The armrest of a powered wheelchair is a hoop of 30 x 6 mm aluminium strip whose front leg rises from the 10 mm seat plate, leaning 12.5 degrees forward, to a knee 142 mm above the plate. This part holds the foot of that leg from behind, and has at most 19 mm of plate behind the leg before a lead cover; the plate's front edge lies under the leg, whose end stands 3 mm above the plate. A rider getting up may put 500 N on the knee, which is 35 mm ahead of the point where the line of the leg's rear face meets the plate; with two armrests, two are needed a year.

A 6 mm strip is weak in bending: held only at its foot, 500 N x 31 mm on 180 mm³ gives 86 N/mm². So the bracket backs the leg for 83 mm of its height and holds it by screws up to 57. The rider's weight bends the leg forward, away from the bracket, so the upper screw counts: the lever there is 19 mm, and 500 x 19 / 147 = 65 N/mm² beside its hole.

It is milled from 6061, 30 wide like the strip, with its front face at the leg's 12.5 degrees.

- **Base 18 deep:** just inside the 19 mm. Two M6 threads, 12 deep, come up from below, 9 behind the front edge. Tipping forward puts 500 x 35 / 9 = 1,940 N on the pair.
- **Leg:** two M5 threads, 25 apart and square to the sloping face, so the screw heads lie flat on the strip.
- **Back:** it leans forward with the leg, so the bracket stays 17 to 21 deep up to 68 high. Above the screws it slopes in to 8 at the top.

The section is the same right across, so the outline is cut in one set-up and one pattern serves both sides.

CAD program (CadQuery, mm):

```python
"""Front bracket. X is forward and Y up, from where the line of the leg's rear face meets the seat plate; Z runs across, from the strip's middle."""

from math import cos, radians, sin, tan
import cadquery as cq

RIGHT, LEFT = SIDES = (-1, 1)
COARSE = {3: 0.5, 4: 0.7, 5: 0.8, 6: 1, 8: 1.25, 10: 1.5, 12: 1.75}
BAR = 40
SPINE_Z = 465
SEAT_Z = SPINE_Z + BAR / 2
SEAT_T = 10
SEAT_TOP = SEAT_Z + SEAT_T
REST_W = 30
REST_T = 6
REST_LEAN = 12.5
REST_FOOT = 498
REST_SCREWS = (30, 55)
BRACKET_H, BRACKET_SCREW = 83, (-9, 8)
FRONT_BRACKET = [(10, BRACKET_H, 1), (-2, 68, 5), (-18, 12, 20), (-18, 0)]


def polar(r, angle):
    return r * cos(radians(angle)), r * sin(radians(angle))


def tapped(d, depth):
    """A blind thread up from the origin along Y, and the tap drill's hole beyond it."""
    core, floor = round(d - COARSE[d] + 0.01, 1) / 2, depth + 2.5 * COARSE[d]
    return (
        cq.Workplane("XY")
        .polyline([(0, 0), (d / 2, 0), (d / 2, depth), (core, depth), (core, floor), (0, floor + 0.6 * core)])
        .close()
        .revolve(360, (0, 0), (0, 1))
    )


lean = 90 - REST_LEAN
foot = (REST_FOOT - SEAT_TOP) / sin(radians(lean)) + REST_T / 2 * tan(radians(REST_LEAN))

# (x, y) or (x, y, corner radius)
points = [(0, 0), (BRACKET_H * tan(radians(REST_LEAN)), BRACKET_H, 1), *FRONT_BRACKET]
piece = cq.Workplane("XY").polyline([p[:2] for p in points]).close().extrude(REST_W / 2, both=True)
for x, y, r in (p for p in points if len(p) == 3):
    piece = piece.edges("|Z").edges(cq.selectors.NearestToPointSelector((x, y, 0))).fillet(r)

rest_face = cq.Plane(origin=(0, 0, 0), xDir=(*polar(1, lean), 0), normal=(*polar(1, -REST_LEAN), 0))
piece = (
    piece.copyWorkplane(cq.Workplane(rest_face))
    .pushPoints([(foot + s, 0) for s in REST_SCREWS])
    .hole(5)
)

for s in SIDES:
    piece = piece.cut(tapped(6, 12).translate((BRACKET_SCREW[0], 0, s * BRACKET_SCREW[1])))

result = piece
```
